This cover closes the gearbox of a small steering servo and carries the upper ends of its shafts. Heights z are from the servo's underside, x from the output end, in mm.

- Sits on a 40 x 20 case at z 23.4, inside a rim 0.6 thick, and presses a gasket with a face at z 23.
- Output bush 6 x 10 x 2.5 at x 10.5, z 33.2 to 35.7, loaded with 46 N sideways.
- Above it, an O-ring 5.8 x 0.8 seals a 5.92 shaft. The steering arm turns above z 38.
- Two gear pins of 1.5 diameter at x 21 and x 30, tops at z 35.3. The gears end at z 31.85 and 33.2 beside the pins.
- A lug on the output gear, 30° wide, radius 7, z 29.55 to 33, points to the output end at centre. Stop it after 90° each way, against 0.44 N·m.
- That gear's wheel, radius 8.4, has its top at z 29.55. Let it rise by 0.1, then take its thrust. The next wheel reaches over it: radius 7.3 at x 21, z 30.05 to 32.85.
- Four 2 mm tapping screws from below, 2.4 from the sides, ending at z 29.7.
- Splashed with water. 100,000 a year.

Shaft position matters most, so bush seat, pin seats and locating tongue all come from the same core of one ABS injection moulding. Eight small ribs on the tongue press 0.01 mm into the rim and centre the cover without play.

The O-ring's gland lies behind the bush seat and opens downward: the ring goes in first and the bush, pressed 0.03 mm tight, closes it in. The 7.2 mm gland squeezes the cord by a fifth.

Each end stop is a hollow box with 1 mm walls, tied to the side wall. The lug meets it between radius 5.3 and 7 mm, so 0.44 N·m becomes about 72 N, or 13 MPa if the faces bear fully. Solid blocks would leave sink marks.

Bosses bring the pin seats down to 0.1 mm above the gears, which keeps the pins' free span short. The screws enter the cover by 6.7 mm, points included. The outside has a bevel, a sloping far end and a level panel with a label recess.

The model, in CadQuery:

```python
"""Top cover."""

from math import cos, radians, sin, tan
import cadquery as cq

CASE_L, CASE_W, CORNER_R = 40, 20, 1
SEAM = 23.4
TOP = 36
DRAFT = 0.5
LEAN = tan(radians(DRAFT))
CORE_DRAFT = 0.6  # columns, bosses and holes
CORE_LEAN = tan(radians(CORE_DRAFT))
SEAM_BREAK = 0.1
WALL, RIB = 1.2, 1
PLAY, LEAD_IN = 0.1, 0.3
DECK = 20.2
ROOM_R = 0.4
LAP_Z, RIM = 23, 0.6  # the step and rim that take the cover's tongue
CEILING = TOP - WALL
GLAND_D = 7.2
GLAND_H = 0.95
SHOULDER, BEVEL_X, SLOPE_X = 33, 2.8, 22.4
BAND_H, BAND_PROUD = 2.5, 0.06
FIELD_H, FIELD_INSET, FIELD_R, FIELD_GAP, KNEE_R = 0.2, 0.6, 1.4, 1, 0.7
BLEND, BOSS_BLEND = 0.15, 0.4
BOSS_D, BOSS_TOP_D, BOSS_TOP = 12.8, 11.2, 37.2
PANEL_TOP, PANEL_END, PANEL_FOOT, PANEL_W, PANEL_R = 36.4, 36, 38.9, 18.6, 0.7
TAB_R = 1.9
LABEL_X0, LABEL_X1, LABEL_W, LABEL_DEEP = 23.7, 35.1, 17, 0.3
DIMPLE_X, DIMPLE_D, DIMPLE_DEEP, PIP_D = 27.5, 3.2, 0.25, 1.2
CENTRING_R, CENTRING_PRESS, CENTRING_PITCH_X, CENTRING_PITCH_Y = 0.35, 0.01, 28, 8  # ribs on the tongue
SCREW_INSET = 2.4
COLUMN_R = 2.3
PILOT_D = 1.6
PILOT_END = 32.2
SCREW_PLACES = [(x, side * (CASE_W / 2 - SCREW_INSET)) for x in (SCREW_INSET, CASE_L - SCREW_INSET) for side in (1, -1)]
USUAL, STOUT = (20, 1.25, 0.65), (25, 1.2, 0.75)
STAGES = [(10, 53, 0.3, 1.2, USUAL), (12, 48, 0.3, 1.6, USUAL), (10, 35, 0.4, 2.8, STOUT), (10, 32, 0.5, 5.2, STOUT)]
CENTRES = [module * (pinion + wheel) / 2 for pinion, wheel, module, _, _ in STAGES]
FACES = [stage[3] for stage in STAGES]
TIP_ROOM = 0.35
OUTPUT_X = 10.5
MIDDLE_X = OUTPUT_X + CENTRES[3]
SECOND_X = MIDDLE_X + CENTRES[2]
FACE_GAP, END_PLAY = 0.5, 0.1
GEAR_1_Z = DECK + TIP_ROOM
GEAR_2_Z = GEAR_1_Z + FACES[0] + FACE_GAP
OUTPUT_Z = GEAR_2_Z + FACES[1] + FACE_GAP
TRAIN_TOP = OUTPUT_Z + FACES[3] + FACE_GAP + FACES[2]
GEAR_2_TOP, DISH_FLOOR = TRAIN_TOP + TIP_ROOM, TRAIN_TOP - 1
PIN_PRESS = 0.01
BUSH_PRESS = 0.03
JOURNAL_PLAY = 0.08  # of the nylon shaft, which swells inside the upper bush
PIN_D = 1.5
PIN_TOP = 35.3
PIN_BOSS_D = 3.8
PIN_LEAD_IN = 0.2
PIN_SEAT_D = PIN_D - PIN_PRESS
SHAFT_ROOM = 0.2
LUG_ANGLE = 30
TRAVEL = 90
STOP_L = 6.5
BUSH_BORE_D = 6
BUSH_D = 10
BUSH_L = 2.5
BUSH_Z = TRAIN_TOP + TIP_ROOM
SHAFT_D = BUSH_BORE_D - JOURNAL_PLAY
GLAND_Z = BUSH_Z + BUSH_L


def rounded(x, z, length, width, radius):
    """A rounded rectangle at height z, centred on x."""
    sketch = cq.Sketch().rect(length, width).vertices().fillet(radius)
    return cq.Workplane(origin=(x, 0, z)).placeSketch(sketch)


def outline(z, inset=0):
    """The case's outline at height z."""
    inset += (z - SEAM) * LEAN
    return rounded(CASE_L / 2, z, CASE_L - 2 * inset, CASE_W - 2 * inset, max(CORNER_R - inset, 0.3))


def corner_squares(z, size, radius):
    """A rounded square that reaches in by size from each corner of the case."""
    sketch = cq.Sketch().rarray(CASE_L, CASE_W, 2, 2).rect(2 * size, 2 * size).reset().vertices().fillet(radius)
    return cq.Workplane(origin=(CASE_L / 2, 0, z)).placeSketch(sketch)


def room(z0, z1):
    """The room from z0 up to z1 between the walls and the four corner columns."""
    inset = WALL + (z0 - SEAM) * LEAN
    return (
        cq.Workplane(origin=(CASE_L / 2, 0, z0))
        .rect(CASE_L - 2 * inset, CASE_W - 2 * inset)
        .extrude(z1 - z0, taper=DRAFT)
        .cut(corner_squares(z1, SCREW_INSET + COLUMN_R, COLUMN_R).extrude(z0 - z1, taper=CORE_DRAFT))
        .edges()
        .filter(lambda e: e.BoundingBox().zlen > (z1 - z0) / 2)
        .filter(lambda e: min(CASE_W / 2 - abs(e.Center().y), CASE_L / 2 - abs(e.Center().x - CASE_L / 2)) < WALL + 0.2)
        .fillet(ROOM_R)
    )


def turned(points, x=0, y=0):
    """A body of revolution about an upright axis at x, y, from (radius, height) points."""
    return cq.Workplane("XZ").polyline(points).close().revolve(360, (0, 0, 0), (0, 1, 0)).translate((x, y, 0))


def bore(d, mouth, end, x=0, y=0, lead_in=LEAD_IN, drafted=False):
    """The room of a hole from its chamfered mouth to its end; a drafted one is d across halfway down."""
    inward = lead_in if end > mouth else -lead_in
    flare = abs(end - mouth) * CORE_LEAN / 2 if drafted else 0
    return turned([(0, mouth), (d / 2 + flare + lead_in, mouth), (d / 2 + flare, mouth + inward), (d / 2 - flare, end), (0, end)], x, y)


def side_view(points, knee_r=0):
    """A profile in X and Z, drawn out across the whole case; knee_r rounds its last corner but one."""
    body = cq.Workplane("XZ", origin=(0, CASE_W, 0)).polyline(points).close().extrude(2 * CASE_W)
    if knee_r:
        x, z = points[-2]
        body = body.edges(cq.selectors.NearestToPointSelector((x, 0, z))).fillet(knee_r)
    return body


def polar(radius, angle):
    return radius * cos(radians(angle)), radius * sin(radians(angle))


def roof(drop=0, slope=True, knee_r=0):
    """All that lies under the cover's bevel, top and far slope, each moved inward by drop."""
    bevel, fall = (TOP - SHOULDER) / BEVEL_X, (TOP - SHOULDER) / (CASE_L - SLOPE_X)
    top, knee = TOP - drop, BEVEL_X + drop * ((1 + bevel**2) ** 0.5 - 1) / bevel
    far = [(CASE_L + 1, top - fall * (CASE_L + 1 - SLOPE_X)), (SLOPE_X, top)] if slope else [(CASE_L + 1, top)]
    return side_view([(-1, 0), (CASE_L + 1, 0), *far, (knee, top), (-1, top - bevel * (knee + 1))], knee_r)


def panel(inset=0):
    """The level panel over the far slope, with its slanted end."""
    low, slant = SHOULDER - 2, (PANEL_FOOT - PANEL_END) / (PANEL_TOP - SHOULDER)
    top, end = (CEILING, PANEL_END - inset / 2) if inset else (PANEL_TOP, PANEL_END)
    length = PANEL_FOOT - SLOPE_X - inset / 2
    return (
        rounded(SLOPE_X - inset + length / 2, low, length, PANEL_W - 2 * inset, PANEL_R)
        .extrude(top - low, taper=DRAFT)
        .intersect(side_view([(0, low), (end + slant * (top - low), low), (end, top), (0, top)]))
    )


def crown_edges(body):
    """The edges where a body's top and slopes meet its sides."""
    crown = [edge for face in body.faces().vals() if face.normalAt().z > 0.5 for edge in face.Edges()]
    return [edge for edge in crown if sum(edge.isSame(other) for other in crown) == 1]


seat_r, stop_z = (BUSH_D - BUSH_PRESS) / 2, OUTPUT_Z + FACES[3] + END_PLAY
field_end = SLOPE_X - FIELD_GAP
field_sketch = (
    cq.Sketch()
    .push([((FIELD_INSET + field_end) / 2, 0)])
    .rect(field_end - FIELD_INSET, CASE_W - 2 * FIELD_INSET)
    .reset()
    .vertices()
    .fillet(FIELD_R)
    .reset()
    .push([(SLOPE_X, 0)])
    .circle(TAB_R + FIELD_GAP, mode="s")
)
field = (
    cq.Workplane(origin=(0, 0, SHOULDER - 1))
    .placeSketch(field_sketch)
    .extrude(TOP - SHOULDER + 2, taper=DRAFT)
    .intersect(roof(-FIELD_H, slope=False, knee_r=KNEE_R))
)
field = field.newObject(crown_edges(field)).fillet(BLEND)

boss = cq.Workplane(
    obj=cq.Solid.makeCone(BOSS_D / 2, BOSS_TOP_D / 2, BOSS_TOP - TOP - FIELD_H, cq.Vector(OUTPUT_X, 0, TOP + FIELD_H))
)
boss = boss.edges(">Z").fillet(BOSS_BLEND)

plate = (
    panel()
    .edges()
    .filter(lambda e: abs(e.Center().y) > TAB_R and PANEL_END + 0.1 < e.Center().x and e.Center().z > SHOULDER)
    .fillet(2 * BLEND)
    .union(cq.Workplane(origin=(SLOPE_X, 0, CEILING)).circle(TAB_R).extrude(PANEL_TOP - CEILING))
    .faces(">Z")
    .edges()
    .fillet(BLEND)
)

# The gear room, with the bush's seat and two boxed end stops whose feet take the output gear's thrust
meets, inner, wall_y = 180 - TRAVEL - LUG_ANGLE / 2, seat_r + 0.3, CASE_W / 2
stop = [polar(inner, meets), (wall_y / tan(radians(meets)), wall_y), (STOP_L, wall_y), (STOP_L, STOP_L + LEAD_IN), polar(inner, meets - LUG_ANGLE + 2)]
stop.reverse()
pocket = (
    cq.Workplane(origin=(OUTPUT_X, 0, stop_z))
    .polyline(stop)
    .close()
    .offset2D((TOP - stop_z) * CORE_LEAN - RIB)
    .extrude(TOP - stop_z, taper=CORE_DRAFT)
)
block = (
    cq.Workplane(origin=(OUTPUT_X, 0, TOP))
    .polyline(stop)
    .close()
    .extrude(stop_z - TOP, taper=CORE_DRAFT)
    .cut(pocket)
)
hollow = (
    room(LAP_Z, TOP)
    .intersect(roof(WALL).union(panel(WALL)))
    .cut(cq.Workplane(origin=(OUTPUT_X, 0, TOP)).circle(seat_r + WALL).extrude(BUSH_Z - TOP, taper=CORE_DRAFT))
    .cut(block)
    .cut(block.mirror("XZ"))
)

cover = outline(SEAM).extrude(TOP - SEAM + 1, taper=DRAFT).intersect(roof())
cover = cover.newObject(crown_edges(cover)).fillet(BLEND)

# A faint band across each end
band = rounded(CASE_L / 2, SEAM, CASE_L + 2 * BAND_PROUD, CASE_W, CORNER_R).extrude(BAND_H, taper=DRAFT)
cover = cover.union(band).faces("<Z").edges().chamfer(SEAM_BREAK)

# Raised field, conical boss, and the panel with its tab, label recess and dimple
cover = cover.union(field).union(boss).union(plate)
floor = PANEL_TOP - LABEL_DEEP
cover = cover.cut(rounded((LABEL_X0 + LABEL_X1) / 2, floor, LABEL_X1 - LABEL_X0, LABEL_W, 0.2).extrude(1))
deep = floor - DIMPLE_DEEP
cover = cover.cut(
    turned([(0, floor), (DIMPLE_D / 2, floor), (DIMPLE_D / 2 - DIMPLE_DEEP, deep), (PIP_D / 2, deep), (PIP_D / 3, floor - 0.1), (0, floor - 0.1)], DIMPLE_X)
)

# The tongue presses the gasket, and its eight ribs centre the cover in the rim without play
cover = cover.union(outline(SEAM, RIM + PLAY).extrude(LAP_Z - SEAM))
inset = RIM - CENTRING_PRESS + CENTRING_R
rib = turned([(0, LAP_Z), (CENTRING_R - 1.5 * PLAY, LAP_Z), (CENTRING_R, LAP_Z + 2 * PLAY), (CENTRING_R, SEAM), (0, SEAM)])
for pitch_x, pitch_y in ((CENTRING_PITCH_X, CASE_W - 2 * inset), (CASE_L - 2 * inset, CENTRING_PITCH_Y)):
    for x in (CASE_L / 2 - pitch_x / 2, CASE_L / 2 + pitch_x / 2):
        for y in (-pitch_y / 2, pitch_y / 2):
            cover = cover.union(rib.translate((x, y, 0)))

# Gear room, bush seat, the O-ring's gland behind the bush, pin seats and screw pilots
cover = cover.cut(hollow)
gland_r, lid, shaft_r = GLAND_D / 2, GLAND_Z + GLAND_H, SHAFT_D / 2 + SHAFT_ROOM
cover = cover.cut(
    turned([(0, BUSH_Z), (seat_r + 0.2, BUSH_Z), (seat_r, BUSH_Z + LEAD_IN), (seat_r, GLAND_Z), (gland_r + 0.1, GLAND_Z), (gland_r, GLAND_Z + 0.2),
            (gland_r, lid), (shaft_r, lid), (shaft_r, BOSS_TOP), (0, BOSS_TOP)], OUTPUT_X)
)
for x, foot in ((MIDDLE_X, DISH_FLOOR + END_PLAY), (SECOND_X, GEAR_2_TOP + END_PLAY)):
    cover = cover.union(cq.Workplane(origin=(x, 0, foot)).circle(PIN_BOSS_D / 2).extrude(CEILING + WALL / 2 - foot))
    cover = cover.cut(bore(PIN_SEAT_D, foot, PIN_TOP + END_PLAY, x, lead_in=PIN_LEAD_IN))
for x, y in SCREW_PLACES:
    cover = cover.cut(bore(PILOT_D, LAP_Z, PILOT_END, x, y, drafted=True))

result = cover
```
